- Job: joins a camera aircraft's tubular landing leg to its pivot and to the linkage that swings it through 80°.
- Datum: the pivot axis where it crosses the leg's axis. The pivot is an M4 bolt through two cheeks 27.3 mm apart.
- Leg: 22 mm tube, slotted at its end to straddle the bolt. It must come out for replacement with a hand tool. With the leg down, the cheeks hide at most the first 15 mm below the pivot.
- Linkage: a 4 mm pin parallel to the pivot, 12 mm down the leg and 19 mm to its outboard side, held by two links 4.5 mm apart.
- Also between the cheeks, parallel to the pivot: a 12 mm rail, its axis 22.3 mm inboard of the leg's axis and 5.1 mm up the leg from the pivot when the leg is down; and a 5.5 mm spring post, 37.4 mm down the leg and 22.1 mm to the pin's side when the leg is up.
- Load: on landing, 69 N upward at the skid, 302 mm down a leg that splays 23° from vertical. The links push along a line 21 mm from the pivot.
- Outdoors, dusty; 3,000 a year.

The landing makes 69 N × 302 mm × sin 23° = 8.1 N m about the pivot, so the links push on the pin with 8.1 / 0.021 = about 390 N.

One section can hold the tube, clamp it and carry the pin: a 27 mm ring with a lug on one side and a 4 mm rib on the other. I therefore saw it from an aluminium extrusion, 46 mm long, and mill away what each end does not need. The ring leaves 0.15 mm to each cheek, and the rib 0.25 mm to each link. As extruded, such sizes vary by about 0.25 mm either way. The bore is therefore extruded at 21.5 mm and bored to 22.05 mm before the ring is slit, and the ring's 27 mm is ordered as an upper limit, so that 0.15 mm is the least gap.

The rib remains from the upper end to 6 mm past the pin. At the pin it bears 390 / (4 × 4.05) = 24 MPa, which is low for 6061-T6. The lug remains only from 28 to 40 mm below the pivot, where a key reaches its M3 screw with the leg down. Left at full length, the lug would strike the rail, and the rib the spring post. A 1.5 mm slit along the whole ring lets that screw close the 22.05 mm bore on the tube. Pivot and pin holes are made in one set-up, so that they stay parallel.

CAD program (FreeCAD, mm):

```python
"""Leg socket. From the pivot, z runs down the leg, x toward the links' pin and y along the pivot."""

import FreeCAD as App
import Part
from FreeCAD import Vector

M2, M25, M3, M4 = 2, 2.5, 3, 4
CLEAR = {M2: 2.2, M25: 2.7, M3: 3.2, M4: 4.2}
TUBE_D = 22
SLIT = 1.5
LEG_BORE = M4 + 0.05
RING_D, RING_BORE, RING_LUG, RING_LUG_W, RING_PINCH, EAR_W, EAR_OUT = 27, TUBE_D + 0.05, 21, 9.5, 17, 4, 23
EAR_AT = (12, 19)  # along and across the leg
LEG_SOCKET_FROM = -6
LEG_SOCKET_TO = 40
PINCH_L = 12
Y = Vector(0, 1, 0)
Z = Vector(0, 0, 1)


def panel(x0, x1, y0, y1, z0, z1, radius=0, way=Z):
    """A block between its faces, its edges along way rounded to radius."""
    block = Part.makeBox(x1 - x0, y1 - y0, z1 - z0, Vector(x0, y0, z0))
    if radius:
        edges = [e for e in block.Edges if abs(e.tangentAt(e.FirstParameter).dot(way)) > 0.99]
        block = block.makeFillet(radius, edges)
    return block


def holes(piece, mouths, way, d, depth):
    """Drills the piece from each mouth along way."""
    for mouth in mouths:
        piece = piece.cut(Part.makeCylinder(d / 2, depth, Vector(*mouth), way))
    return piece


def ring(z0, z1):
    """The socket's section, from z0 to z1: a ring with a pinch lug at -x, and a rib for an ear at +x."""
    body = Part.makeCylinder(RING_D / 2, z1 - z0, Vector(0, 0, z0))
    body = body.fuse(panel(-RING_LUG, 0, -RING_LUG_W / 2, RING_LUG_W / 2, z0, z1, 1))
    body = body.fuse(panel(0, EAR_OUT, -EAR_W / 2, EAR_W / 2, z0, z1, 0.5))
    body = body.removeSplitter()
    return body.cut(Part.makeCylinder(RING_BORE / 2, z1 - z0 + 2, Vector(0, 0, z0 - 1)))


def pinch(piece, z):
    """Slits the ring, and drills its lug for the screw."""
    piece = piece.cut(panel(-RING_D, 0, -SLIT / 2, SLIT / 2, LEG_SOCKET_FROM - 5, LEG_SOCKET_TO + 5))
    piece = holes(piece, [(-RING_PINCH, 0, z)], Y, CLEAR[M3], RING_LUG_W)
    return holes(piece, [(-RING_PINCH, 0, z)], -Y, M3, RING_LUG_W)


def make_leg_socket():
    rim = RING_D / 2 + 0.2
    socket = ring(LEG_SOCKET_FROM, LEG_SOCKET_TO)
    socket = socket.cut(panel(-RING_D, -rim, -RING_D, RING_D, LEG_SOCKET_FROM - 5, LEG_SOCKET_TO - PINCH_L, 4.5, Y))
    socket = socket.cut(panel(rim, RING_D + 5, -RING_D, RING_D, EAR_AT[0] + 6, LEG_SOCKET_TO + 5, 4.5, Y))
    socket = holes(socket, [(0, RING_D, 0)], -Y, LEG_BORE, 2 * RING_D)
    socket = holes(socket, [(EAR_AT[1], EAR_W, EAR_AT[0])], -Y, LEG_BORE, 2 * EAR_W)
    socket = pinch(socket, LEG_SOCKET_TO - PINCH_L / 2)
    return socket.removeSplitter()


result = make_leg_socket()
Part.show(result)
```
